- It joins the rotor of a small drone motor to its bearings and carries the propeller.
- Heights from the motor's mounting face:
  - two bearings, 4 mm bore, at 3.2 to 7.2 and 9.2 to 13.2 mm; inner rings 5.6 mm outside, with 0.15 mm bore chamfers
  - rotor hub, 5.5 mm bore, from 14.5 to 17.5 mm, never removed
  - propeller, 5.04 mm bore, from 17.5 to 24.5 mm
  - M5 lock nut, 6.3 mm high, above that
- An M2.5 x 5 screw, a 0.5 mm washer and a 1 mm thick O-ring hold it from below the lower bearing.
- The rotor must come out by hand once that screw is removed.
- Loads: 14.5 N upward, 0.2 N m of torque, and 0.33 N m of bending at the upper bearing in fast flips, at 30,000 rpm. Propeller strikes come on top.
- 12,000 a year.

The bearings limit the journal to 4 mm, so strength has to come from the material. I turn the shaft from tempered 42CrMo4 and nickel it. At the upper bearing's centre the section is solid, 3.99 mm across with a modulus of 6.2 mm³: flips give 53 MPa, and at 750 MPa it bends only from 4.7 N m, which leaves room for strikes.

The journal is 0.01 mm under the bearings' bore, so it slides out by hand. A 5.4 mm shoulder rests on the upper inner ring without touching the shield. Its 0.15 mm fillet matches the ring's chamfer.

A 7 mm collar sets the rotor's height, and the 5.53 mm seat above it is pressed into the hub. A 5 mm shank then runs to 31.5 mm, 0.7 mm past the nut. The lower end stops at 2.4 mm, which squeezes the O-ring to 0.8 mm. It has an M2.5 thread 6 mm deep. A 2 mm bore, 12 mm deep from the top, saves a little weight.

CAD program (OpenSCAD, mm):

```openscad
// Shaft.

$fn = 96;
eps = 0.01;

BEARING_BORE = 4;
BEARING_W = 4;
BEARING_Z = [3.2, 9.2];
JOURNAL_D = BEARING_BORE - 0.01;  // the shaft slides through both bearings, so the bell lifts off once its screw is out
JOURNAL_R = 0.15;
TUBE_TOP = BEARING_Z[1] + BEARING_W;
BELL_ROOF = 14.5;
SEAT_Z = 17.5;

// M5 propeller shaft
SHAFT_Z = 2.4;
SHAFT_TOP = 31.5;
SHAFT_D = 5;
SHAFT_HOLLOW = 2;
SHAFT_HOLLOW_L = 12;

HUB_BORE = 5.5;
HUB_PRESS = 0.03;
COLLAR_D = 7;
COLLAR_T = 1;
SHOULDER_D = 5.4;
SHAFT_SCREW = 2.5;
SHAFT_TAP = 6;

SHAFT_PROFILE = [
    [JOURNAL_D / 2 - 0.3, SHAFT_Z],
    [JOURNAL_D / 2, SHAFT_Z + 0.3],
    // fillet between journal and shoulder
    for (a = [180 : -7.5 : 90])
        [JOURNAL_D / 2 + JOURNAL_R * (1 + cos(a)), TUBE_TOP - JOURNAL_R * (1 - sin(a))],
    [SHOULDER_D / 2, TUBE_TOP],
    [SHOULDER_D / 2, BELL_ROOF - COLLAR_T],
    [COLLAR_D / 2, BELL_ROOF - COLLAR_T],
    [COLLAR_D / 2, BELL_ROOF],
    [(HUB_BORE + HUB_PRESS) / 2, BELL_ROOF],
    [(HUB_BORE + HUB_PRESS) / 2, SEAT_Z - 0.5],
    [SHAFT_D / 2, SEAT_Z - 0.1],
    [SHAFT_D / 2, SHAFT_TOP - 0.5],
    [SHAFT_D / 2 - 0.5, SHAFT_TOP]
];

module shaft() {
    difference() {
        rotate_extrude()
            polygon(concat([[0, SHAFT_Z]], SHAFT_PROFILE, [[0, SHAFT_TOP]]));

        // hollow from the top
        translate([0, 0, SHAFT_TOP - SHAFT_HOLLOW_L])
            cylinder(d = SHAFT_HOLLOW, h = SHAFT_HOLLOW_L + eps);

        // screw hole from below, with its pilot
        translate([0, 0, SHAFT_Z - eps]) {
            cylinder(d = SHAFT_SCREW, h = SHAFT_TAP + eps);
            cylinder(d = 2.05, h = SHAFT_TAP + 1.5 + eps);
        }
    }
}

shaft();
```
